A small clutch on a toy's crankshaft needs a fixed seat for its spring, which also keeps the shaft from drifting into the gearbox wall. Taking the end of the clutch hub as zero, the spring must be seated at 7.7 mm and the wall's inner face lies at 9.6 mm, with a 7.2 mm bearing hole through which the crank's 7 mm journal comes in and butts against this piece. The spring measures 8.2 mm outside and 6.6 mm inside and pushes with up to 13 N; the shaft is a hexagon of 3 mm with one flat 1.1 mm from the axis and knurled corners, turns at 119 rpm, and 100,000 sets are built a year.

Two faces matter here: the one that meets the clutch hub and the one that carries the spring. A spigot 7.7 mm long joins them, so pushing the collar home sets the spring's length without a gauge.

- The spigot is 6.2 mm across at the seat, which centres the 6.6 mm coil with 0.2 mm all round.
- The flange is 10 mm across. It covers the spring's end and laps the 7.2 mm bearing hole by 1.4 mm all round, so it can run against the wall.
- The flange is 1.6 mm thick, which leaves 0.3 mm to the wall.

The keyed hole is 0.06 mm under the shaft's size, so the knurl bites. Acetal takes this press fit and rubs on the wall with little wear. The mould parts at the spring seat.

The model, in OpenSCAD:

```openscad
// Spring collar. Butts on the clutch hub, which sets the spring's length, and locates the crankshaft at the gearbox wall.
// The clutch hub's end lies at Z = -4; the spring's seat and the wall follow from there toward -Z.

$fn = 96;
eps = 0.01;

WALL = 1.4;
DRAFT = 0.8;
PLAY = 0.3;
LEAD_IN = 0.4;
PRESS = 0.06;
OUTPUT_Z = [-0.8, 2.4];
HEX = 3;
KEY_FLAT = 1.1;
CLUTCH_SLEEVE_Z = -4;
CLUTCH_SPRING_FITTED_LENGTH = 10.9;
COLLAR_D = 10;
COLLAR_SPIGOT_D = 6.2;
CASE_HALF = 15;

CASE_IN = CASE_HALF - WALL;
COLLAR_Z = OUTPUT_Z[0] - CLUTCH_SPRING_FITTED_LENGTH;
COLLAR_END_Z = PLAY - CASE_IN;

// The crankshaft's hexagon, with its key flat toward Y.
module hexagon(more = 0) {
    r = (HEX + more) / sqrt(3);
    flat = KEY_FLAT + more / 2;
    intersection() {
        circle(r, $fn = 6);
        translate([-2 * r, flat - 4 * r]) square(4 * r);
    }
}

// A seat on the crankshaft, with its lead-in at the top, z0.
module hex_hole(z0, z1, fit = -PRESS) {
    translate([0, 0, z1 - eps])
        linear_extrude(z0 - z1 + 2 * eps) hexagon(fit);

    lead_r = (HEX + 0.7) / 2;
    translate([0, 0, z0 - LEAD_IN])
        cylinder(h = LEAD_IN + eps, r1 = lead_r - LEAD_IN, r2 = lead_r + eps);
}

// The flange, with the spring's spigot narrowing toward the clutch.
module body() {
    spigot_r = COLLAR_SPIGOT_D / 2;
    tip_r = spigot_r - (CLUTCH_SLEEVE_Z - COLLAR_Z) * tan(DRAFT);
    rotate_extrude()
        polygon([
            [0, COLLAR_END_Z],
            [COLLAR_D / 2, COLLAR_END_Z],
            [COLLAR_D / 2, COLLAR_Z],
            [spigot_r, COLLAR_Z],
            [tip_r, CLUTCH_SLEEVE_Z],
            [0, CLUTCH_SLEEVE_Z]
        ]);
}

difference() {
    body();
    hex_hole(CLUTCH_SLEEVE_Z, COLLAR_END_Z);
}
```
